Each end of a hollow aluminium beam, 176 mm wide and 148 mm high (145 mm at the top wall between its raised sides), needs a part that closes it and anchors a drive belt running above the beam. Measured from the beam's underside and middle, its end face has M8 threads at heights of 14 and 128 mm, 76 mm to either side; the belt's M8 tensioning screw lies at 170 mm height and 33 mm off the middle, on opposite hands at the two ends. The belt pulls with up to 2 kN toward the beam, and 300 parts are needed a year.

One part number should serve both ends, though the belt sits on opposite hands. So the plate has two 9 mm holes, 33 mm to either side of its middle, and uses one of them.

It is milled from 15 mm 6061 plate, flat on a vacuum table, with all features from one face. The outline is 176 × 180 mm, which covers the beam's end and stands 10 mm above the screw's axis.

The belt bends the plate over the beam's top wall, 25 mm below the screw: 2,000 × 25 = 50 Nm. Counting only 60 mm of its width, that is 22 MPa. The four M8 heads sit in 8.5 mm counterbores, just below the surface, with 6.5 mm of plate under them. The corners have 4 mm radii. There is also a 12 mm hole on the centre line.

CAD program (build123d, mm):

```python
"""End plate. One plate for both ends, so it has a hole for the belt's jack on each side.

The beam's underside lies at z = 256, its middle at y = 0 and its end face at x = 0.
"""

import copy
import math
from types import SimpleNamespace as Sizes
from build123d import *

X = Vector(1, 0, 0)
Z = Vector(0, 0, 1)
CUT = Mode.SUBTRACT
UPWARD = (Align.CENTER, Align.CENTER, Align.MIN)
LEAD_IN = 0.5
PITCH = {3: 0.5, 4: 0.7, 5: 0.8, 6: 1, 8: 1.25, 10: 1.5, 16: 2}
CLEARANCE = {3: 3.4, 4: 4.5, 5: 5.5, 6: 6.6, 8: 9, 10: 11, 16: 18}
COUNTERBORE = {3: 6, 4: 7.5, 5: 9.5, 6: 11, 8: 14.5, 10: 17.5}
CLINCH_NUT = {4: (5.4, 7.9), 5: (6.4, 8.7)}  # self-clinching nuts: hole, body
GUIDES = {
    15: Sizes(rail_w=15, rail_h=15, screw=4, screw_l=20, hole=4.5, sink=5.3, w=34, h=28, l=61, holes=(26, 26), depth=5, kg_m=1.45, grams=180),
    20: Sizes(rail_w=20, rail_h=17.5, screw=5, screw_l=16, hole=6, sink=8.5, w=44, h=30, l=77, holes=(36, 32), depth=6, kg_m=2.21, grams=300),
    25: Sizes(rail_w=23, rail_h=22, screw=6, screw_l=25, hole=7, sink=9, w=48, h=40, l=84, holes=(35, 35), depth=8, kg_m=3.21, grams=510),
}
BELT_GAP = 3
BEARINGS = {  # split: outside of the inner ring; seat: N7; groove: for the DIN 6799 clip of its pin
    6900: Sizes(number=6900, bore=10, outside=22, width=6, split=13.8, seat=21.98, groove=8),
    6901: Sizes(number=6901, bore=12, outside=24, width=6, split=15.8, seat=23.98),
    6902: Sizes(number=6902, bore=15, outside=28, width=7, split=19.2, seat=27.98, groove=12),
}
LARGE = Sizes(name="80", frame=80, motor_pilot=70, motor_shaft=19, motor_circle=90, case=90, reducer_l=100, radial=2950, pilot=68, circle=80, screw=6, screw_l=20, shaft=22, shaft_l=46, key=6, hub=36,
              plate=20, face=14, pitch=8, teeth=20, pulley_r=24.8, width=30, back=2.2, tooth=3, tooth_w=5, tension=700, idler=80, offset=42.5, bearing=BEARINGS[6902], press=0.04)
DECK_HALF = 73
BEAM_Y0 = -DECK_HALF
BEAM_HALF = 88
BEAM_Y = BEAM_Y0 + BEAM_HALF
BEAM_Z0, BEAM_Z1, Z_SEAT = 256, 401, 404
END_T, END_TOP, END_HOLE_D, END_HOLE_Z = 15, 436, 12, 338
Z_BELT_Y = -20
Z_BOSS = Sizes(half=8, rise=5, jack=2, thread=12.5)  # on the clamp's tail: it brings the jack into the belt's line
CARRIAGE_Z = Z_SEAT + GUIDES[25].h


def outline(*points):
    """A face through the points (u, v); a third value rounds that corner."""
    corners = []
    for before, here, after in zip(points[-1:] + points[:-1], points, points[1:] + points[:1]):
        spot = Vector(*here[:2])
        if len(here) < 3 or not here[2]:
            corners.append((spot,))
            continue
        back, on = ((Vector(*p[:2]) - spot).normalized() for p in (before, after))
        half = math.radians(back.get_angle(on)) / 2
        leg, rise = here[2] / math.tan(half), here[2] / math.sin(half) - here[2]
        corners.append((spot + back * leg, spot + (back + on).normalized() * rise, spot + on * leg))
    edges = []
    for corner, following in zip(corners, corners[1:] + corners[:1]):
        if len(corner) == 3:
            edges.append(Edge.make_three_point_arc(*corner))
        if (following[0] - corner[-1]).length > 1e-6:
            edges.append(Edge.make_line(corner[-1], following[0]))
    return Face(Wire(edges))


def oblong(u0, u1, v0, v1, radius=0):
    return outline((u0, v0, radius), (u1, v0, radius), (u1, v1, radius), (u0, v1, radius))


def disc(u, v, d):
    return Face(Wire.make_circle(d / 2, Plane((u, v, 0))))


def extrude_between(plane, way, faces, a, b, mode):
    faces = faces if isinstance(faces, list) else [faces]
    extrude([Pos(way * min(a, b)) * (plane * face) for face in faces], amount=abs(b - a), dir=way, mode=mode)


def along_x(faces, x0, x1, mode=Mode.ADD):
    """Extrudes a sketch in (y, z)."""
    extrude_between(Plane.YZ, X, faces, x0, x1, mode)


def frame(origin, z_dir=Z, x_dir=None):
    return Plane(origin, x_dir=x_dir, z_dir=z_dir).location


def bores(places, d, top, bottom, lead_in=False):
    """Holes along each place's z axis, between two levels on it."""
    with Locations(*[place * Pos(0, 0, bottom) for place in places]):
        Cylinder(d / 2, top - bottom, align=UPWARD, mode=CUT)
    if lead_in:
        with Locations(*[place * Pos(0, 0, top - LEAD_IN) for place in places]):
            Cone(d / 2, d / 2 + LEAD_IN, LEAD_IN, align=UPWARD, mode=CUT)


def blind_threads(places, d, top, depth, pitch=None, beyond=3):
    """Tapped to depth, and drilled that many pitches further."""
    pitch = pitch or PITCH[d]
    bores(places, d, top, top - depth)
    bores(places, round(d - pitch + 0.01, 1), top - depth, top - depth - beyond * pitch)


class Screws:
    """A set of like screws. points: where the heads bear; out: the side of the heads; grip: what lies between head and thread."""

    def __init__(self, d, length, grip, out, points, button=False):
        self.d, self.length, self.grip = d, length, grip
        self.name = f"{'Button screw' if button else 'Screw'} M{d}x{length}"
        self.places = [frame(point, out) for point in points]

    def at(self, *locations):
        moved = copy.copy(self)
        moved.places = [location * place for location in locations for place in self.places]
        return moved

    def clear(self, sink=0):
        """Clearance holes, with a counterbore that deep."""
        bores(self.places, CLEARANCE[self.d], 0.01 * bool(sink), -self.grip)
        if sink:
            bores(self.places, COUNTERBORE[self.d], sink, 0)

    def tap(self, through=0):
        """Tapped holes: through a wall that thick, or blind."""
        if through:
            bores(self.places, self.d, -self.grip, -self.grip - through)
        else:
            blind_threads(self.places, self.d, -self.grip, math.ceil(self.length - self.grip + 1.5 * PITCH[self.d]))

    def clinch(self, t):
        """Holes for self-clinching nuts in a sheet t thick."""
        bores(self.places, CLINCH_NUT[self.d][0], -self.grip, -self.grip - t)

    def threads(self, depth):
        """The tapped holes of a bought unit."""
        return [thread(False, self.d, (p * Pos(0, 0, -self.grip)).position, (p * Pos(0, 0, -self.grip - depth)).position) for p in self.places]


def thread(male, d, start, end, pitch=None):
    return {"male": male, "d": d, "pitch": pitch or PITCH[d], "from": list(start), "to": list(end)}


END_HOLES = [(side * (BEAM_HALF - 12), z) for side in (-1, 1) for z in (BEAM_Z0 + 14, BEAM_Z1 - 17)]
end_screws = Screws(8, 25, END_T - 8.5, -X, [(8.5 - END_T, y, z) for y, z in END_HOLES])
Z_BELT_Z = CARRIAGE_Z - BELT_GAP - LARGE.width / 2
Z_JACK_Y = Z_BELT_Y + Z_BOSS.jack

with BuildPart() as plate:
    along_x(oblong(-BEAM_HALF, BEAM_HALF, BEAM_Z0, END_TOP, 4), -END_T, 0)
    end_screws.clear(sink=8.5)
    along_x([disc(0, END_HOLE_Z, END_HOLE_D), *[disc(side * (Z_JACK_Y - BEAM_Y), Z_BELT_Z, CLEARANCE[8]) for side in (-1, 1)]], -END_T, 0, CUT)

result = plate.part
```
